We need 300,000 covers a year for a vibrating toy's drive capsule; x runs to the tail, z up from the floor, and the tub's rim is at z 10.2. Under the cover lie a 6 mm motor on that plane (x -14.7 to -4.7), its spinning weight of 3.2 mm radius (x -18.8 to -16.4), a pad 4 by 3 by 2 mm pressed on the motor at x -11.3 with 5 N, and a bridge over the cell, the deck, whose contacts and rivet heads reach z 13.7, with 0.54 mm wires across. The cell is 11.6 mm across, at x 8.3, with its top at z 11.8. A slide switch at x -0.6 has its base at z 10.1 and its pins up to z 13.3. The cover also keeps down the plus contact's plate, whose upper edge lies at x 15.8 and z 10.6. Screws of 1.4 mm enter the tub at (-4, ±4.3) and (-21.25, 0), and the battery door's screw comes up at x 17.5 from z 6.4. Above, the head has a 2.2 mm socket at x -17, from z 15.2 to 17.9, and the back has two at x -2.8 and 11, from z 15.6 to 18; the back's tail opening has a 7 mm radius at x 8.4.

The cover must clear a spinning weight, press on the motor and carry the toy's outer skin. Clear ABS, injection moulded, lets the assembler see the weight turn once the capsule is shut.

A 1 mm shell follows what lies beneath it. It leaves 0.6 mm round the weight, 0.5 mm at the weight's front edge, and has its ceiling at z 14.6, high enough for a wire to cross the rivet heads. The pad gets a pocket of its own. The seats for the screw heads cut into the shell: it thins to 0.37 mm in front of the weight and to 0.2 mm at the motor's two rear corners. These spots are less than 3 mm wide and have thicker wall round them, but ABS may not fill them, so look there for holes in the first mouldings.

Three plain 2 mm pegs enter the sockets of head and back. A wall from z 11.2 to 13.2 fills the back's opening round cell and tail with a 0.05 mm glue line, so that joint works in shear.

At the tail a 2.9 mm boss reaches down to z 6.4. It locates the lid in the tub and takes the door's screw in a 1.1 mm pilot. Two 1 mm dowels inside the tub's flanks locate the front.

The model, in CadQuery:

```python
"""Lid."""

import cadquery as cq
from math import atan2, cos, radians, sin, tan

SIDES = (1, -1)
WALL = 1
DRAFT = 1
SLOPE = tan(radians(DRAFT))
LEAD_IN = 0.3
PLAY = 0.1  # on each side of what lies in a moulded seat
RIM_Z = 11.2
RIM_ROWS = [(-14.5, 7.6), (-10, 8.7), (-4, 9.5), (3, 9.9), (9, 9.9), (14, 9.4), (18, 8.1), (21.3, 4.7), (22.3, 0)]  # x, half width
OPENING_R = 7
OPENING_TAIL_X = 15.7
HEAD_X = -15.6
HEAD_R = 7
SEAM_Z = 10.2  # between tub and lid; the motor's axis lies in it
NOSE_X, NOSE_ROUND = -22.9, 3.9
NOSE_Y, FLANK_Y = 4.8, 6.6  # the straight flank, at the nose and at the cell
POCKET_X, POCKET_R = 8.4, 6
BULGE_R = POCKET_R + WALL
TAIL_X, TAIL_R = 16.2, 4.1
DOOR_SEAM_Z = 5.4
SILL_Z = DOOR_SEAM_Z + WALL  # the tail's floor, and the cell's underside
MOTOR_X, MOTOR_D, MOTOR_L = -14.7, 6, 10  # x of the can's front face
MOTOR_END_X = MOTOR_X + MOTOR_L
BARREL_R = MOTOR_D / 2 + PLAY  # the lid's room over the can
BUSH_NOTCH_D = 2.5
CUSHION_X = -11.3
CUSHION_L = 4
CUSHION_W = 3
CUSHION_T = 2
CUSHION_SQUEEZE, CUSHION_BULGE = 0.4, 0.3
CUSHION_Z = SEAM_Z + MOTOR_D / 2 - CUSHION_SQUEEZE
WEIGHT_X, WEIGHT_R, WEIGHT_L = -16.4, 3.2, 2.4  # x of its rear face
WEIGHT_GAP = 0.6  # to the lid, and to the tub's wall between weight and motor
CHAMBER_X, CHAMBER_R = WEIGHT_X - WEIGHT_L - WEIGHT_GAP, WEIGHT_R + WEIGHT_GAP
DECK_Y = 4.3
SCREW_HEAD_D = 2.7
LID_SCREW_X, LID_SCREW_Y, LID_SCREW_Z = -4, 4.3, 11.7
NOSE_SCREW_X = HEAD_X - HEAD_R + SCREW_HEAD_D / 2  # its head lies in a notch of the toy's head
PILOT_D = 1.1
CLEAR_D, HEAD_SEAT_D = 1.6, 3
BOSS_D, SCREW_PAD_L = 2.9, 3.6
DOOR_SCREW_X = 17.5
DOWEL_X, DOWEL_Y, DOWEL_D, DOWEL_L = -12, 3.8, 1, 1.4  # one inside each flank of the tub; the tail's boss is the third
CEILING_Z = 14.6
LID_TOP = CEILING_Z + WALL
LID_ROUND, CHAMBER_ROUND = 1.3, 1.8
DUCT_W, BOX_X, BOX_W = 3.4, -1.4, 7.2  # the leads' way, and the room over the switch
LOFT_X, LOFT_END_X = 0.2, 14.8  # the room over the deck
NICHE_X, NICHE_W = 16, 6  # and over the plus contact
KEEPER_X, KEEPER_Y = 15.4, 1.5  # a block in that niche, which keeps the contact's plate down in its grooves
LAP_TOP, LAP_GAP = 13.2, 0.05  # the wall round the tail to which the back is glued, and the glue's line
WELL_X, WELL_W = 16.9, 4.4  # cores that wall out
PEG_D = 2
PEG_L = 2.4
HEAD_PEG_X = -17
HEAD_PEG_TOP = 17.1
BACK_PEGS_X, BACK_PEG_L = (-2.8, 11), 2.2
PLUS_Z = 10.6
LID_SCREWS = [*[(LID_SCREW_X, side * LID_SCREW_Y, LID_SCREW_Z) for side in SIDES], (NOSE_SCREW_X, 0, RIM_Z)]


def drafted(outline, start, end):
    """The outline, laid at z = start, drawn to z = end and narrowing by the draft."""
    return cq.Workplane(origin=(0, 0, start)).placeSketch(outline).extrude(end - start, taper=DRAFT)


def rib(xs, ys, root, tip, edge=0.0):
    """A drafted block from z = root to z = tip, where it spans xs and ys; edge rounds all of it but the root."""
    spread = 2 * SLOPE * abs(tip - root)
    block = (
        cq.Workplane(origin=(sum(xs) / 2, sum(ys) / 2, root))
        .rect(abs(xs[1] - xs[0]) + spread, abs(ys[1] - ys[0]) + spread)
        .extrude(tip - root, taper=DRAFT)
    )
    if edge:
        block = block.edges("not <Z").fillet(edge)
    return block


def post(at, d, root, tip, lead=0.0, flare=0.0, slope=SLOPE):
    """A round boss, peg or cored hole from z = root to z = tip, where it is d across; lead chamfers the tip, flare the root."""
    way, r_root = (1 if tip > root else -1), d / 2 + slope * abs(tip - root)
    foot = [(r_root + flare, root), (r_root, root + way * flare)] if flare else [(r_root, root)]
    crown = [(d / 2, tip - way * lead), (d / 2 - lead, tip)] if lead else [(d / 2, tip)]
    return (
        cq.Workplane("XZ", origin=(*at, 0))
        .polyline([(0, root), *foot, *crown, (0, tip)])
        .close()
        .revolve(360, (0, 0, 0), (0, 1, 0))
    )


def front_plan():
    """The blunt nose and the two straight flanks, back to the middle of the cell."""
    corners = [(NOSE_X, -NOSE_Y), (POCKET_X, -FLANK_Y), (POCKET_X, FLANK_Y), (NOSE_X, NOSE_Y)]
    return cq.Sketch().polygon([*corners, corners[0]]).vertices("<X").fillet(NOSE_ROUND)


def rear_plan(inset=0.0, cell_r=BULGE_R, tail_x=TAIL_X):
    """An egg: round about the cell, with two long arcs into the round tail."""
    r, t, run = cell_r - inset, TAIL_R - inset, tail_x - POCKET_X
    long_r = (run**2 + r**2 - t**2) / (2 * (r - t))
    swing = atan2(run, long_r - r)  # of each long arc
    mid_x, mid_y = POCKET_X + long_r * sin(swing / 2), r - long_r * (1 - cos(swing / 2))
    joint_x, joint_y = tail_x + t * sin(swing), t * cos(swing)
    return (
        cq.Sketch()
        .arc((POCKET_X, r), (POCKET_X - r, 0.0), (POCKET_X, -r))
        .arc((POCKET_X, -r), (mid_x, -mid_y), (joint_x, -joint_y))
        .arc((joint_x, -joint_y), (tail_x + t, 0.0), (joint_x, joint_y))
        .arc((joint_x, joint_y), (mid_x, mid_y), (POCKET_X, r))
        .assemble()
    )


def barrel(x0, x1, r, front_round=0.0):
    """The upper half of a cylinder about the motor's axis; its ends are drafted."""
    section = cq.Sketch().polygon([(x0, 0), (x1, 0), (x1, r), (x0, r), (x0, 0)])
    if front_round:
        section = section.vertices("<X and >Y").fillet(front_round)
    return (
        cq.Workplane(origin=(0, 0, SEAM_Z))
        .placeSketch(section)
        .revolve(180, (0, 0, 0), (1, 0, 0))
        .intersect(rib((x0 + SLOPE * r, x1 - SLOPE * r), (-2 * r, 2 * r), SEAM_Z, SEAM_Z + r + 0.1))
    )


def cushion_hump(wall):
    """The pocket of the motor's pad, larger all round by wall."""
    half_l, half_w = CUSHION_L / 2 + CUSHION_BULGE + wall, CUSHION_W / 2 + CUSHION_BULGE + wall
    return rib((CUSHION_X - half_l, CUSHION_X + half_l), (-half_w, half_w), SEAM_Z, CUSHION_Z + CUSHION_T + wall, LID_ROUND - WALL + wall)


def hood(wall):
    """The lid's humps over weight, motor, pad, leads, switch, deck, cell and plus contact; without a wall, the room under them."""
    top, edge = CEILING_Z + wall, LID_ROUND - WALL + wall
    humps = post((POCKET_X, 0), 2 * (POCKET_R + wall - PLAY), SEAM_Z, top).faces(">Z").edges().fillet(edge)
    for x0, x1, width in ((MOTOR_END_X, POCKET_X, DUCT_W), (BOX_X, POCKET_X, BOX_W), (LOFT_X, LOFT_END_X, 2 * (DECK_Y + PLAY)), (POCKET_X, NICHE_X, NICHE_W)):
        humps = humps.union(rib((x0 - wall, x1 + wall), (-width / 2 - wall, width / 2 + wall), SEAM_Z, top, edge))
    return (
        humps.union(barrel(MOTOR_X - PLAY - wall / 2, MOTOR_END_X + PLAY + wall, BARREL_R + wall))
        .union(cushion_hump(wall))
        .union(barrel(CHAMBER_X - wall, WEIGHT_X + WEIGHT_GAP + wall, CHAMBER_R + wall, CHAMBER_ROUND - WALL + wall))
    )


def lid_skin():
    seam = cq.Workplane(origin=(0, 0, SEAM_Z))
    # under the heads of the two middle screws
    pad = (
        seam.placeSketch(front_plan())
        .extrude(LID_SCREW_Z - SEAM_Z)
        .intersect(rib((LID_SCREW_X - SCREW_PAD_L / 2, LID_SCREW_X + SCREW_PAD_L / 2), (-BULGE_R, BULGE_R), SEAM_Z, LID_SCREW_Z))
    )
    # fills the back's opening round the cell and the tail
    lap = drafted(rear_plan(LAP_GAP, OPENING_R, OPENING_TAIL_X), RIM_Z, LAP_TOP).faces(">Z").edges().chamfer(LEAD_IN)
    well = drafted(rear_plan(WALL, OPENING_R, OPENING_TAIL_X), LAP_TOP, RIM_Z).intersect(
        rib((WELL_X, RIM_ROWS[-1][0]), (-WELL_W / 2, WELL_W / 2), LAP_TOP, RIM_Z)
    )
    head_seats = cq.Workplane().pushPoints(LID_SCREWS).cylinder(LID_TOP - SEAM_Z, HEAD_SEAT_D / 2, centered=(True, True, False))
    skin = (
        seam.placeSketch(front_plan())
        .extrude(RIM_Z - SEAM_Z)
        .union(cq.Workplane(origin=(0, 0, SEAM_Z)).placeSketch(rear_plan()).extrude(RIM_Z - SEAM_Z))
        .union(lap)
        .cut(well)
        .union(hood(WALL))
        .union(pad)
        .cut(head_seats)
    )
    for x in BACK_PEGS_X:
        skin = skin.union(post((x, 0), PEG_D, LID_TOP, LID_TOP + BACK_PEG_L, lead=LEAD_IN))
    skin = skin.union(post((HEAD_PEG_X, 0), PEG_D, HEAD_PEG_TOP - PEG_L, HEAD_PEG_TOP, lead=LEAD_IN, slope=0))
    for side in SIDES:
        skin = skin.union(post((DOWEL_X, side * DOWEL_Y), DOWEL_D, SEAM_Z, SEAM_Z - DOWEL_L, lead=LEAD_IN, slope=0))
    return skin.union(post((DOOR_SCREW_X, 0), BOSS_D, SEAM_Z, SILL_Z, lead=2 * PLAY))  # locates the tail, and takes the door's screw


def lid_room():
    room = (
        hood(0)
        .union(barrel(WEIGHT_X, MOTOR_X + 1, BUSH_NOTCH_D / 2))
        .cut(rib((KEEPER_X, DOOR_SCREW_X), (-KEEPER_Y, -NICHE_W), LID_TOP, PLUS_Z + PLAY))
    )
    for *at, seat in LID_SCREWS:
        room = room.union(post(at, CLEAR_D, SEAM_Z, seat, slope=0))
    return room.union(post((DOOR_SCREW_X, 0), PILOT_D, SILL_Z, RIM_Z, flare=LEAD_IN, slope=SLOPE / 4))


result = lid_skin().cut(lid_room())
```
